A loose tray for a pipetting machine. It holds a tip rack at the right height and catches drips and used tips. The user lifts it out to make room for a plate. Each machine has four, so 600 are needed a year.

Heights count from the ledge on which it stands.
- Nest: 128.5 x 86.2 mm, 3 mm deep, with 1.5 mm corners. Inside the ledge is a well of 122.5 x 80.5 mm, with 6 mm corners and 33 mm deep.
- Rack: base 127.76 x 85.48 mm, underside at 13 mm. It has a 3.4 mm hole in each corner, on 120 x 78 mm, through a 3.5 mm flange. It must be located by these and lift off freely.
- Tips hang 31 mm below the rack's underside.
- Pressing on a full set of tips puts 800 N on the rack.
- Samples and 70% ethanol touch the tray. It must be washable.

PP withstands ethanol and washing, and 600 trays a year carry a simple mould. Everything draws in one line: 0.7° of draft on the walls, 0.8° on the posts and 0.6° on the pins, walls of about 1.8 mm and no undercut, so the mould needs no slides.

The foot has the standard 127.76 x 85.48 mm outline and fits the nest like a plate. Its rim is 13 mm high and stands above the nest's ledge, so tip loading goes straight down through it. At the thin upper edge that is 800 / (2 x (125.8 + 83.5) x 1.64) = 1.2 MPa, low for PP.

The tub hangs 32.5 mm into the well, with 0.5 mm of room at the sides and below. Its floor lies 12.7 mm under the tips' ends, which leaves space for waste.

Four corner posts end level with the rim. Each carries a 2.6 mm pin, 6 mm high and rounded at the top, for the rack's 3.4 mm hole. The pins are 2.72 mm thick at the foot, which allows an error of 0.68 mm over the 143 mm between opposite pins, and an ordinary PP moulding may be 0.5 mm out over that length. Pins of 3 mm, or 3.12 mm at the foot, would allow only 0.28 mm, and the rack could jam instead of lifting off freely. With the thinner pins the tips may stand 0.2 mm further off, 1.05 mm in all, and the nozzles find them up to 1.2 mm off.

The model, in build123d:

```python
"""Tray. Tip tub on an SBS footprint: it stands on the nest's ledge, and lifts out to make room for a plate."""

from build123d import *

DRAFT = 0.7
WELL_R = 6
SBS, SBS_R = (127.76, 85.48), 4  # SBS plate footprint
TRAY_H = 13
TRAY_WALL = 1.8
TUB = (121.5, 79.5)
TUB_DEPTH = 32.5
PIN_GRID, PIN_D, PIN_H, POST_D = (120, 78), 2.6, 6, 4.6  # thin enough for the rack's 3.4 holes when the moulding is 0.5 out
CUT = Mode.SUBTRACT


def grid(w, h, at=(0, 0)):
    return [(at[0] + i * w / 2, at[1] + j * h / 2) for i in (-1, 1) for j in (-1, 1)]


def outline(*corners):
    """A polygon of corners (x, y) or, rounded, (x, y, radius)."""
    with BuildSketch() as sketch:
        Polygon(*[c[:2] for c in corners], align=None)
        for x, y, r in (c for c in corners if len(c) == 3):
            fillet(sketch.vertices().sort_by_distance((x, y, 0))[0], r)
    return sketch.sketch


def rounded(w, h, r, places=((0, 0),)):
    with BuildSketch() as sketch, Locations(*places):
        RectangleRounded(w, h, r)
    return sketch.sketch


def pad(sketch, start, end, plane=Plane.XY, mode=Mode.ADD, taper=0):
    """Extrudes a sketch between two offsets of a plane."""
    with BuildSketch(plane.offset(start)) as placed:
        add(sketch)
    extrude(placed.sketch, end - start, taper=taper, mode=mode)


def turned(*profile):
    """A solid of revolution about z from (radius, z) corners."""
    with BuildPart() as part:
        with BuildSketch(Plane.XZ):
            add(outline(*profile))
        revolve(axis=Axis.Z)
    return part.part


def less(size, by, r):
    return rounded(size[0] - 2 * by, size[1] - 2 * by, r - by)
with BuildPart() as part:
    pad(rounded(*SBS, SBS_R), 0, TRAY_H, taper=DRAFT)
    pad(rounded(*TUB, WELL_R), 0, -TUB_DEPTH, taper=DRAFT)
    fillet(part.edges().group_by(Axis.Z)[0], TRAY_WALL + 1)
    pad(less(SBS, TRAY_WALL, SBS_R), TRAY_H, TRAY_WALL, mode=CUT, taper=DRAFT)
    pad(less(TUB, TRAY_WALL, WELL_R), TRAY_WALL, TRAY_WALL - TUB_DEPTH, mode=CUT, taper=DRAFT)
    fillet(part.edges().filter_by_position(Axis.Z, TRAY_WALL - TUB_DEPTH - 0.1, TRAY_WALL - TUB_DEPTH + 0.1), 1)
    with Locations(*[(x, y, TRAY_WALL) for x, y in grid(*PIN_GRID)]):
        add(turned((0, 0), (POST_D / 2 + 0.15, 0), (POST_D / 2, TRAY_H - TRAY_WALL), (PIN_D / 2 + 0.06, TRAY_H - TRAY_WALL),
                   (PIN_D / 2, TRAY_H - TRAY_WALL + PIN_H, 1.2), (0, TRAY_H - TRAY_WALL + PIN_H)))

result = part.part
```
